Six equal pieces, welded end to end round an 18 mm shaft, form the main blade of a screw that levels semi-dry mortar: left-handed, 110 mm across, three turns in 117 mm. The screw turns at 600 rpm in both directions in wet, abrasive mortar, and the rim of one piece may take 50 N along the shaft. With 200 machines a year, 1,200 pieces are needed, and all must be interchangeable.

Three turns in 117 mm make a pitch of 39 mm, so each piece is half a turn and rises 19.5 mm. Half turns can be pressed between simple open tools, with half the rise that a full turn would need.

The blank is a flat laser-cut sector. Its edges must already have the helix's true lengths, 34.9 mm inside and 173.9 mm outside. That gives a sector of about 174° with an 11.5 mm inner radius, which closes to 9.2 mm when pressed. The 0.2 mm beyond the shaft's radius lets the piece slide on before welding. Each end stops short, leaving a 0.3 mm gap for the butt weld to fill.

I choose 3 mm 304, which doesn't rust and welds well. With 50 N at the rim, the root, 34.9 mm long and 3 mm thick, sees 50 × 46 / 52 = 44 MPa, so most of the thickness is there for wear.

For the press tools' sake, the solid is 3 mm thick square to its faces, which is 3.6 mm along the shaft at the root, where the helix climbs at 34°. With 3 mm measured along the shaft, only 2.5 mm would be left there, and tools cut to that wouldn't close on 3 mm sheet.

CAD program (CadQuery, mm):

```python
"""Flight."""

import cadquery as cq

AUGER_R = 55
AUGER_PITCH = 39
FLIGHT_T = 3
AUGER_D = 18
FLIGHT_TURN = 180
FLIGHT_BORE_R, ROOT_GAP = AUGER_D / 2 + 0.2, 0.3  # the butt welds between the flights fill this gap
RADIAN_RISE = AUGER_PITCH / 6.2832  # the helix's rise in a radian


def helicoid(r0, r1, t, turn):
    """A band of a left-handed screw about z, between two radii and t thick square to its faces."""
    under = [(r, -t / 2 * (1 + (RADIAN_RISE / r) ** 2) ** 0.5) for r in (r0, 12, 16, 24, r1)]  # taller toward the root, where the helix is steeper
    helix = cq.Wire.makeHelix(AUGER_PITCH, AUGER_PITCH * turn / 360, r1, lefthand=True)
    return (
        cq.Workplane("XZ")
        .polyline(under + [(r, -z) for r, z in reversed(under)])
        .close()
        .sweep(helix, isFrenet=True)
    )


radius = AUGER_R
turn = FLIGHT_TURN

# the half turn lies on the -y side, with half the gap taken off each end
side = (
    cq.Workplane("XZ", origin=(0, -ROOT_GAP / 2, 0))
    .rect(4 * radius, 4 * radius)
    .extrude(2 * radius)
)

result = helicoid(FLIGHT_BORE_R, radius, FLIGHT_T, turn).intersect(side)
```
